We need a removable retainer for the turning head of a safety switch. The installer takes off the front cover, draws the retainer out forwards with a hook, turns the head by 90° and pushes it back.

The head's zinc collar comes down through a 15.8 mm hole in the ceiling of the body's plastic room. Just under the ceiling it has a neck 12.5 mm square and 2.3 high; below that it is round again, 15.6 across. From the collar's axis, the room reaches 18 to each side and 14.5 back. In front, the cover's rim closes it at 18.5.

A door pulled straight up loads the collar with 1,500 N, and your part must pass this to the ceiling. Dry, sealed room. 30,000 a year.

A flat fork does the job: it slides in from the front and fills the gap between ceiling and collar. It is 2 mm thick in a 2.3 mm neck. Stamped 420 stainless, hardened, suits a flat outline at 30,000 a year, and the thin legs do not bend under the load.

The legs stand 12.8 mm apart, with 0.15 mm of play on each side of the square neck. The collar bears on both legs and on the closed end, about 8 mm² each, so its zinc sees 1,500 / 25 = 60 MPa. The fork is 20 mm wide, which carries the force out past the 15.8 mm hole and onto the ceiling.

The inner corners of the tips have a 1.5 mm radius to find the neck. An eye of 3.5 mm takes the hook. The front edge ends 0.2 mm short of the cover, which then keeps the fork in.

CAD program (build123d, mm):

```python
"""Fork."""

from build123d import *

SEAM = -18.5
NECK_AF = 12.5
FORK_T = 2
FORK_W = 20
FORK_TIP = 9.5
FORK_PLAY = 0.15
CUT = Mode.SUBTRACT


def rounds(places, d):
    with BuildSketch() as sketch:
        with Locations(*places):
            Circle(d / 2)
    return sketch.sketch


def fork_outline():
    """Corners (x, y, radius) of the fork, whose legs straddle the collar's neck."""
    gap = NECK_AF / 2 + FORK_PLAY
    side = [(gap, -gap, 1), (gap, FORK_TIP, 1.5), (FORK_W / 2, FORK_TIP, 1), (FORK_W / 2, SEAM + 0.2, 2)]
    return side[::-1] + [(-x, y, r) for x, y, r in side]


def blank(corners):
    """A flat from its corners (x, y, radius)."""
    with BuildSketch() as flat:
        Polygon(*[c[:2] for c in corners], align=None)
        for x, y, r in corners:
            if r:
                fillet(flat.vertices().sort_by_distance((x, y))[0], r)
    return flat.sketch


FORK_EYE_Y, FORK_EYE_D = SEAM + 5.2, 3.5

with BuildPart() as fork:
    with BuildSketch():
        add(blank(fork_outline()))
        add(rounds([(0, FORK_EYE_Y)], FORK_EYE_D), mode=CUT)
    extrude(amount=FORK_T, dir=(0, 0, 1))

result = fork.part
```
